Round a 300 mm polishing pad that turns at up to 240 rpm we need a soft guard to stop thrown slurry, pH 10, and to cushion hands and tools. It must lift out by hand for cleaning.

The datum is the flat rim of the basin that carries it, 414 across, with a bore of 386 that is 13 deep. The pad's face lies 4 below the datum. Inside, roller tyres sweep out to a radius of 181, at heights from 15 to 29. Arms pass over the guard, their undersides at 33 when lowest. Outside stand two clamp blocks, which come in to a radius of 208.8 and begin at a height of 13. Liquid must drip back into the basin. We need 120 a year.

EPDM stands alkaline slurry and gives when an arm is swung against it. A compression mould is the cheapest tool for a solid ring of this size.

The top is 27 above the rim, 31 above the pad, and leaves 6 under the lowest arm. The bore is 372 at the top, 5 mm outside the tyres' sweep, and widens in steps to 378.6 at the bottom. Spray therefore meets a wall that leans over it and runs down into the basin. The outside slopes from 424 at the knee, 6 above the rim, to 396 at the top; this clears the clamp blocks.

Below the seat a spigot 12 deep, 385.8 at its root and tapering, plugs into the 386 bore without glue. Nothing outside widens upward above the seat, the spigot narrows downward and the bore opens downward, so a two-part mould split at the seating face releases it with no undercut.

The model, in build123d:

```python
"""Splash ring. Heights are over the bench: the basin's rim, the brief's datum, lies at z = 278."""

from build123d import *

RIM_TOP = 278
BASIN_R = 193
SPLASH_BORE_R, SPLASH_TOP_R, SPLASH_R, SPLASH_KNEE, SPLASH_TOP, SPLASH_LOW = 186, 198, 212, 284, 305, 266
SPLASH_LIP, SPLASH_STEP = 295, 280  # the two creases in its bore


def section(*points):
    """Half section of a round piece: (radius, height), or (radius, height, rounding)."""
    with BuildSketch() as half:
        Polygon(*[point[:2] for point in points], align=None)
        for r, z, rounding in (point for point in points if len(point) == 3):
            fillet(half.vertices().sort_by_distance((r, z, 0))[0], rounding)
    return Plane.XZ * half.sketch


with BuildPart() as ring:
    revolve(section((SPLASH_BORE_R, SPLASH_TOP), (SPLASH_TOP_R, SPLASH_TOP, 1.5), (SPLASH_R, SPLASH_KNEE, 1.5), (SPLASH_R, RIM_TOP), (BASIN_R - 0.1, RIM_TOP),
                    (BASIN_R - 0.7, SPLASH_LOW), (SPLASH_BORE_R + 3.3, SPLASH_LOW), (SPLASH_BORE_R + 3, SPLASH_STEP - 1), (SPLASH_BORE_R + 2, SPLASH_STEP),
                    (SPLASH_BORE_R + 1.7, SPLASH_LIP - 1.5), (SPLASH_BORE_R + 0.3, SPLASH_LIP)), Axis.Z)

result = ring.part
```
